A cable chain, 68 mm wide and 35 high, enters a sheet-steel box on a robot's carriage through its rear wall and is bolted inside; just outside the wall it must be kept from swinging sideways, and 150 of the guides for this are needed a year. From the wall's outside and the box's top face, the opening is 74 mm wide and 42 deep from the top, the chain's upper side runs 2 mm below the top face, and the top sheet stops 4 mm short of the wall's outside across the opening. The opening lies at the wall's end: one side is the wall's cut edge, the other is open and flush with the outside of the box's 2 mm side wall, which ends 2 mm short of the rear wall's outside. Up to 455 mm of chain hangs free behind the wall and pushes sideways with some 10 N when the carriage accelerates, and at the other end of travel its downward bend of 105 mm radius begins only 25 mm behind the wall.

Because the bend can begin so close to the wall, the guide must be open below. That makes it an upside-down channel: a top and two cheeks, folded from 2 mm DC01 and welded into the box's opening.

Outside it is 74 mm wide and fills the opening. Inside, 70 mm leaves the chain 1 mm a side, enough to run free and little enough to stop a swing. The cheeks are 40 mm high, so they cover the chain's full 35 mm.

They reach 61 mm behind the wall, past the point where the bend begins. The top is shorter and ends 39 mm out, and the cheeks slope down from there, as the chain does.

The top starts 4 mm inside the wall and so meets the edge of the box's top sheet. The chain's 10 N acts at the middle of its free length, 228 mm behind the wall, and its screws sit 32 mm inside the wall's outside, so the cheeks' ends take up to 10 x 260 / 93 = 28 N. Reckoned as a strip 30 mm wide and 43 long, a cheek gives some 0.2 mm under that: stiffness of the sheet is ample.

The part in build123d (millimetres):

```python
"""Chain horn. Channel that leads the cable chain into the box.

Drawn from the robot's origin: the rear wall's outside lies on y = 317, with +y pointing away from the box,
the box's top face on z = 971, and the opening runs from x = 596 to its open side at x = 670.
"""

import math
from build123d import *

X = Vector(1, 0, 0)
Z = Vector(0, 0, 1)
PAD = 2
SHEET = 2
BOX_Y = (115, 315)
HORN_Y, HORN_DROP = 378, 42
X_SEAT = 587
CROSS_Z = (X_SEAT - PAD, 722)
X_CHAIN = (35, 68, 105, 25)
X_CHAIN_AT = Vector(633, 742, CROSS_Z[1] + SHEET)


def about(centre, size):
    return centre - size / 2, centre + size / 2


def corners(us, vs, r=0):
    return [(us[0], vs[0], r), (us[1], vs[0], r), (us[1], vs[1], r), (us[0], vs[1], r)]


def spot(axis, at, u, v):
    """The point at (u, v) across an axis: across X they are y and z, across Y x and z, across Z x and y."""
    return Vector(at, u, v) if axis.X else Vector(u, at, v) if axis.Y else Vector(u, v, at)


def rounded_wire(points, radii):
    edges, ends = [], []
    for before, p, after, r in zip(points[-1:] + points, points, points[1:] + points[:1], radii):
        a, b = (before - p).normalized(), (after - p).normalized()
        half = math.radians(a.get_angle(b)) / 2
        ends.append((p + a * (r / math.tan(half)), p + b * (r / math.tan(half))))
        if r:
            edges.append(Edge.make_three_point_arc(ends[-1][0], p + (a + b).normalized() * (r / math.sin(half) - r), ends[-1][1]))
    edges += [Edge.make_line(a[1], b[0]) for a, b in zip(ends, ends[1:] + ends[:1]) if (a[1] - b[0]).length > 1e-5]
    return Wire.combine(edges)[0]


def folded(t, inward, *panels, r=None):
    """Sheet of thickness t, folded with inside radius r along the edges that its panels share.
    A panel is the corners of one face, drawn to sharp folds; the metal of the first lies toward inward."""
    r = r or t
    panels = [[Vector(p) for p in panel] for panel in panels]
    turns = [sum(((b - p[0]).cross(c - p[0]) for b, c in zip(p[1:], p[2:])), Vector()).normalized() for p in panels]
    sides = [[(a, (b - a).normalized(), b) for a, b in zip(p, p[1:] + p[:1])] for p in panels]
    normals, setback, folds = [inward.normalized()], [[0] * len(p) for p in panels], []
    for j in range(1, len(panels)):
        i, m, n = next((i, m, n) for i in range(j) for m, (a, e, b) in enumerate(sides[i]) for n, (c, _, d) in enumerate(sides[j])
                       if all((q - a).cross(e).length < 1e-3 for q in (c, d)) and 0 < ((c + d) / 2 - a).dot(e) < (b - a).length)
        u, v = turns[i].cross(sides[i][m][1]), turns[j].cross(sides[j][n][1])
        hollow_i, hollow_j = (v - u * v.dot(u)).normalized(), (u - v * u.dot(v)).normalized()
        outer = normals[i].dot(hollow_i) > 0
        radius = r + t if outer else r
        normals.append(hollow_j if outer else -hollow_j)
        setback[i][m] = setback[j][n] = radius / math.tan(math.radians(u.get_angle(v)) / 2)
        folds.append((i, m, j, n, hollow_i, hollow_j, radius))
    trimmed, solids = [], []
    for side, back, turn, normal in zip(sides, setback, turns, normals):
        lines = [(a + turn.cross(e) * s, e) for (a, e, _), s in zip(side, back)]
        points = [a + e * ((b - a).cross(f).dot(turn) / e.cross(f).dot(turn)) for (a, e), (b, f) in zip(lines[-1:] + lines, lines)]
        trimmed.append(points)
        free = [0 if back[k] or back[k - 1] else 2 for k in range(len(points))]
        solids.append(Solid.extrude(Face(rounded_wire(points, free)), normal * t))
    for i, m, j, n, hollow_i, hollow_j, radius in folds:
        start, e = trimmed[i][m], sides[i][m][1]
        reach = [sorted((trimmed[p][(k + step) % len(panels[p])] - start).dot(e) for step in (0, 1)) for p, k in ((i, m), (j, n))]
        first, last = max(reach[0][0], reach[1][0]), min(reach[0][1], reach[1][1])
        centre, middle = start + e * first + hollow_i * radius, (hollow_i + hollow_j).normalized()
        arcs = [Edge.make_three_point_arc(centre - hollow_i * q, centre - middle * q, centre - hollow_j * q) for q in (r, r + t)]
        ends = [Edge.make_line(centre - w * r, centre - w * (r + t)) for w in (hollow_i, hollow_j)]
        solids.append(Solid.extrude(Face(Wire.combine(arcs + ends)[0]), e * (last - first)))
    add(solids)


def panel(axis, at, points):
    return [spot(axis, at, *p[:2]) for p in points]


X_CHAIN_TOP, HORN_X = X_CHAIN_AT.Z + 2 * X_CHAIN[2] + X_CHAIN[0], about(X_CHAIN_AT.X, X_CHAIN[1] + 6)

top, root, low = X_CHAIN_TOP + SHEET, BOX_Y[1], X_CHAIN_TOP + 2 * SHEET - HORN_DROP
side = [(root, top), (HORN_Y - 26, top), (HORN_Y, top - 20), (HORN_Y, low), (root, low)]
with BuildPart() as horn:
    folded(SHEET, -Z, panel(Z, top, corners(HORN_X, (root - SHEET, HORN_Y - 22))), *[panel(X, x, side) for x in HORN_X], r=1)

result = horn.part
```
